Each thyristor stack is held together by a part that turns the pull of two screws into a steady central force. Datum: stack axis, at the top of the conical spring it presses on, mm.

- Force on the stack: 2.7 kN.
- Screws: M3, at 15.56 on either side of the axis, heads 5.5 diameter.
- It bears on the conical spring's inner edge, about 6.6 diameter.
- The rest of the clamp gives 0.15 under this force. The stack may settle by 0.05, and no more than a tenth of the force may be lost.
- The part should lie flat when tightened; 3.4 of height is free above the datum.
- At one end, the neighbouring stack's screw stands only 7 away, with an equal part under it.
- 40,000 a year.

To lose less than a tenth at 0.05 mm, the clamp needs over 0.5 mm of travel, so this part must itself be a spring. I make it a leaf of spring steel, 2.5 mm thick, arched when free and flat when tightened.

It is about 19 mm wide in the middle and tapers to 6.2 mm at the ends, which evens out the stress. Beside the load it is 1,350 N x 12.3 mm / 16.8 mm³ = 988 MPa, against about 1,400 at 48 HRC. The ends then move about 0.47 mm. With the other 0.15 mm, settling costs some 8 %.

The narrow ends clear the neighbour by 0.8 mm. Only 1.4 mm of steel remains beside each 3.4 mm hole, less than the thickness, so the holes are drilled, not punched. Blanking, arching and drilling are done soft, before hardening.

The part in OpenSCAD (millimetres):

```openscad
// Spring bridge. Drawn as tightened, flat: free, its ends stand 0.47 higher, which gives 2.7 kN on the stack.

$fn = 96;
eps = 0.01;

BRIDGE_T = 2.5;
BRIDGE_END_W = 6.2;
BRIDGE_R = 3;
TAPER_X = 17.3;
TAPER_ANGLE = 30;
CLAMP_Y = 11;
CLAMP_HOLE = 3.4;
CLAMP_R = CLAMP_Y * sqrt(2);

// Widest under the load, so that it is evenly stressed; the holes lie at the ends, where nothing bends.
module bridge_outline() {
    half = TAPER_X * tan(TAPER_ANGLE);
    offset(r = -BRIDGE_R) offset(delta = BRIDGE_R) {
        offset(r = BRIDGE_R) offset(delta = -BRIDGE_R)
            polygon([[TAPER_X, 0], [0, half], [-TAPER_X, 0], [0, -half]]);
        hull()
            for (x = [-CLAMP_R, CLAMP_R])
                translate([x, 0]) circle(d = BRIDGE_END_W);
    }
}

difference() {
    linear_extrude(height = BRIDGE_T) bridge_outline();
    for (x = [-CLAMP_R, CLAMP_R])
        translate([x, 0, -eps]) cylinder(d = CLAMP_HOLE, h = BRIDGE_T + 2 * eps);
}
```
